Two main bearings of a vehicle wheel are clamped on their shaft by a nut, which also carries the running track of the gearbox's output seal.

From the face of the front bearing's inner ring, z = 0, outward:
- Inner ring: 60 mm bore, 71 mm outside. The fixed outer ring starts just beyond.
- Shaft: 60 mm seat up to z = 6, with an O-ring round it at z = 2.5; thread M60 x 1.5 from z = 8.5 to 19. The wheel's hub closes on the shaft's end at z = 19.
- Lip seal 80 x 100 x 7 at z = 2 to 9, in a fixed housing that ends at z = 9.
- The wheel's bore round it is 114 mm.

Tightening torque is 120 N m. The nut must not work loose under shocks and reversing, and must come off again for service. It turns at 107 rpm in grease, with dust outside. 300 a year.

One turned piece does the clamping and the sealing. C45 is strong enough: 120 N m on an M60 thread gives roughly 10 kN, spread over six turns.

A 69 mm foot, 1.5 mm high, presses on the inner ring only and stays clear of the outer one. Next comes the 80 mm track up to z = 10, induction-hardened to at least 55 HRC and then ground for the lip. Plain C45, at about 200 HB, would be too soft there: with dust outside, the lip would wear a groove in it and leak. The hardening goes deep enough to leave at least 0.3 mm of hard skin after grinding. It can distort the ring a little, so the bore and its thread, which stay soft, are finished after it, and the track is ground last. The first 8 mm of the bore are plain, at 60.08 mm, so they slide over the O-ring, which stops grease creeping out along the thread. The remaining 10 mm are threaded.

Outside the housing the nut widens to an 88 mm collar, 8 mm wide. It has four 5 mm holes for a pin spanner, and two radial M4 holes, 90 degrees apart, for brass-tipped lock screws. These hold the nut without hurting the thread, so it can be undone. At 18 mm long, it ends 1 mm short of the wheel's hub.

The model, in build123d:

```python
"""Locknut."""

import math
from typing import NamedTuple
from build123d import *

class Round(NamedTuple):
    """A turned shape. A step is (diameter, to z), or (diameter, to z, end diameter) for a cone; the first starts at z = 0."""
    outside: list
    inside: list = []       # diameter 0 where the piece is solid
    grooves: list = []      # (root diameter, from z, to z), in the outside
    recesses: list = []     # (root diameter, from z, to z), in the bore
    edge: float = 0.5       # lead-in chamfer on every sharp edge

    @property
    def length(self):
        return self.outside[-1][1]


SPIGOT_PLAY = 0.08
MAIN_BEARING = (60, 95, 18)
OUTPUT_SEAL = (80, 100, 7)
WHEEL_D = 254
MAIN_SHOULDER_D = 69
LOCKNUT_L = 18
LOCKNUT_HOLE = (5, 5)
LOCKNUT_COLLAR, LOCKNUT_PLAIN, LOCK_SCREW = (88, 8), 8, (4, 10)     # diameter and width; the bore that rides on the O-ring; thread and length
LOCK_SCREW_FROM = LOCKNUT_L - LOCKNUT_COLLAR[1] / 2
LOCKNUT_BORE = MAIN_BEARING[0] + SPIGOT_PLAY
# The seal's track is induction-hardened to at least 55 HRC, with at least 0.3 mm of hard skin left after grinding
LOCKNUT = Round([(MAIN_SHOULDER_D, 1.5), (OUTPUT_SEAL[0], LOCKNUT_L - LOCKNUT_COLLAR[1]), (LOCKNUT_COLLAR[0], LOCKNUT_L)], [(LOCKNUT_BORE, LOCKNUT_PLAIN), (MAIN_BEARING[0], LOCKNUT_L)])


def contour(steps, edge, bore=False):
    """The (radius, z) corners of an outside or a bore, with its sharp edges broken."""
    corners, z = [], 0
    for d, to, *end in steps:
        corners += [p for p in ((d / 2, z), ((end[0] if end else d) / 2, to)) if p not in corners[-1:]]
        z = to
    far = 1000 if bore else 0
    path, points = [(far, 0), *corners, (far, z)], []
    for a, b, c in zip(path, path[1:], path[2:]):
        u, v = Vector(*b) - Vector(*a), Vector(*c) - Vector(*b)
        turn = u.normalized().cross(v.normalized()).Z * (-1 if bore else 1)
        size = min(edge, u.length / 2, v.length / 2)
        if turn > 0.99 and b[0] > 0 and size > 0.1:
            points += [tuple(Vector(*b) - u.normalized() * size)[:2], tuple(Vector(*b) + v.normalized() * size)[:2]]
        else:
            points.append(b)
    return points


def section(shape):
    """The half section of a turned shape, to be revolved about Z."""
    with BuildSketch(Plane.XZ) as half:
        Polygon((0, 0), *contour(shape.outside, shape.edge), (0, shape.length), align=None)
        if shape.inside:
            Polygon((-1, 0), *contour(shape.inside, shape.edge, bore=True), (-1, shape.length), align=None, mode=Mode.SUBTRACT)
        for d, start, end in shape.grooves:
            with Locations((d / 2, start)):
                Rectangle(WHEEL_D, end - start, align=Align.MIN, mode=Mode.SUBTRACT)
        for d, start, end in shape.recesses:
            with Locations((0, start)):
                Rectangle(d / 2, end - start, align=Align.MIN, mode=Mode.SUBTRACT)
    return half.sketch


def polar(radius, angle):
    return radius * math.cos(math.radians(angle)), radius * math.sin(math.radians(angle))


def bolt_circle(pcd, count, start=0):
    return [polar(pcd / 2, start + 360 * k / count) for k in range(count)]


def holes(points, z, up=True):
    """The mouths of holes in the face at z, which looks up or down."""
    return [Pos(x, y, z) * Rot(0 if up else 180, 0, 0) for x, y in points]


LOCKNUT_HOLES = bolt_circle((MAIN_BEARING[0] + LOCKNUT_COLLAR[0]) / 2, 4, 45)
LOCK_SCREW_AXES = [Pos(0, 0, LOCK_SCREW_FROM) * Rot(0, 0, angle) * Rot(0, 90, 0) for angle in (0, 90)]

with BuildPart() as nut:
    revolve(section(LOCKNUT), Axis.Z)
    with Locations(holes(LOCKNUT_HOLES, LOCKNUT_L)):
        Hole(LOCKNUT_HOLE[0] / 2, LOCKNUT_HOLE[1])      # for a pin spanner
    with Locations([axis * Pos(0, 0, LOCKNUT_COLLAR[0] / 2) for axis in LOCK_SCREW_AXES]):
        Hole(LOCK_SCREW[0] / 2, LOCKNUT_COLLAR[0] / 2)

result = nut.part
```
